Design the pinion that takes 1.2 N·mm at stall, and up to 18,100 rpm in both directions, from the 1.0 mm shaft of a servo's motor. With heights from the motor's mounting face, the shaft ends at 4.05 mm and has a flat 0.35 mm off centre from 2.8 mm up, while the motor's own boss ends at 0.7. An acetal wheel with 23 teeth (module 0.2, 22.5°, shift -0.4) waits 3.3 mm away at 2.95 to 3.95 mm. Motor and pinion go in together through a 3.0 mm hole, another wheel's rim passes 1.5 mm from the shaft's axis at 1.9 to 2.7 mm, and a fixed post stands at 4.3 mm; 200,000 a year.

With 10 teeth of module 0.2 the pinion is 2.52 mm across and passes the 3.0 mm hole. The teeth are 1.25 mm long and overlap the wheel at both ends.

Under the tooth roots only 0.28 mm of plastic is left round the shaft, too little to hold a press fit for long. A plain hub below the teeth does the gripping. It is 2.55 mm across and 1.5 mm long, with a 0.78 mm wall and a 0.99 mm bore, and it clears the passing rim by 0.2 mm. In the toothed length the bore has a flat to match the shaft, so torque does not depend on friction when the plastic relaxes.

Stall puts 1.2 N on a tooth, about 15 MPa. PA6 takes that and wears well against acetal. Injection moulding forms teeth and hub in one mould half, which keeps them concentric. The flat lets the bore's core pin out only through the hub's end, so the pin stands in the other half. Its tip must fit into a hole at the end of the tooth cavity, to keep the bore concentric too at this speed.

The part in OpenSCAD (millimetres):

```openscad
// Motor pinion. Pressed on the motor shaft by its plain hub, and keyed by the shaft's flat.
//
// z = 0 is the lower end of the teeth, 2.8 above the motor's mounting face.

$fn = 96;

MODULE = 0.2;
PINION_TEETH = 10;
SHIFT = 0.4;
ADDENDA = [0.9, 1.3];  // pinion, wheel
PRESSURE_ANGLE = 22.5;
BACKLASH = 0.04;
TIP_CLEARANCE = 0.22;  // modules
BORE_BREAK = 0.1;
PRESS = 0.01;
MOTOR_SHAFT_D = 1.0;
MOTOR_FLAT = 0.35;
PINION_L = 1.25;
PINION_HUB_D = 2.55;
PINION_HUB_L = 1.5;

FLANK_STEPS = 10;
ROOT_STEPS = 24;
eps = 0.01;

function polar(r, angle) = r * [cos(angle), sin(angle)];

function degrees(x) = x * 180 / PI;

// Involute spur outline with round roots; one tooth points along turn.
module toothed(m, teeth, shift, turn, addendum, dedendum) {
    pitch_r = m * teeth / 2;
    base_r = pitch_r * cos(PRESSURE_ANGLE);
    tip_r = pitch_r + m * (addendum + shift);
    root_r = pitch_r - m * (dedendum - shift);
    start_r = max(base_r, root_r + 0.3 * m);
    thickness = m * (PI / 2 + 2 * shift * tan(PRESSURE_ANGLE)) - BACKLASH / 2;

    // Half of the tooth's angle at radius r
    function half(r) =
        let (roll = acos(min(base_r / r, 1)))
        degrees(thickness / (2 * pitch_r) + tan(PRESSURE_ANGLE) - tan(roll))
            - PRESSURE_ANGLE + roll;

    // Points lie closer together near the base circle, where the flank curves most
    radii = [for (i = [0:FLANK_STEPS]) start_r + (tip_r - start_r) * pow(i / FLANK_STEPS, 2)];
    step = 360 / teeth;

    // Root arc, through the feet of two flanks and the bottom of the gap
    foot = polar(start_r, step / 2 - half(start_r));
    depth = foot.x - root_r;
    round_r = (depth * depth + foot.y * foot.y) / (2 * depth);
    round_x = root_r + round_r;
    foot_angle = atan2(foot.y, foot.x - round_x);

    polygon([
        for (k = [0:teeth - 1])
            let (a = turn + k * step)
            each concat(
                [for (r = radii) polar(r, a - half(r))],
                [polar(tip_r, a)],
                [for (i = [FLANK_STEPS:-1:0]) polar(radii[i], a + half(radii[i]))],
                [for (i = [1:ROOT_STEPS - 1])
                    polar(round_x, a + step / 2)
                        + polar(round_r, a + step / 2 - foot_angle
                            - (360 - 2 * foot_angle) * i / ROOT_STEPS)]
            )
    ]);
}

module pinion_outline(turn) {
    toothed(MODULE, PINION_TEETH, SHIFT, turn, ADDENDA[0], ADDENDA[1] + TIP_CLEARANCE);
}

// The section of a shaft's end with one flat, at y = flat.
module flatted(d, flat) {
    difference() {
        circle(d = d);
        translate([-d, flat]) square([2 * d, d]);
    }
}

module pinion() {
    bore_d = MOTOR_SHAFT_D - PRESS;

    difference() {
        union() {
            translate([0, 0, -eps])
                linear_extrude(PINION_L + eps) pinion_outline(0);
            translate([0, 0, -PINION_HUB_L])
                cylinder(d = PINION_HUB_D, h = PINION_HUB_L);
        }

        // Round bore in the hub, with its mouth chamfered
        translate([0, 0, -PINION_HUB_L - eps]) {
            cylinder(d = bore_d, h = PINION_HUB_L + eps);
            cylinder(r1 = bore_d / 2 + BORE_BREAK + eps, r2 = bore_d / 2, h = BORE_BREAK + eps);
        }

        // Flatted bore in the teeth
        translate([0, 0, -eps])
            linear_extrude(PINION_L + 2 * eps) flatted(bore_d, MOTOR_FLAT);
    }
}

pinion();
```
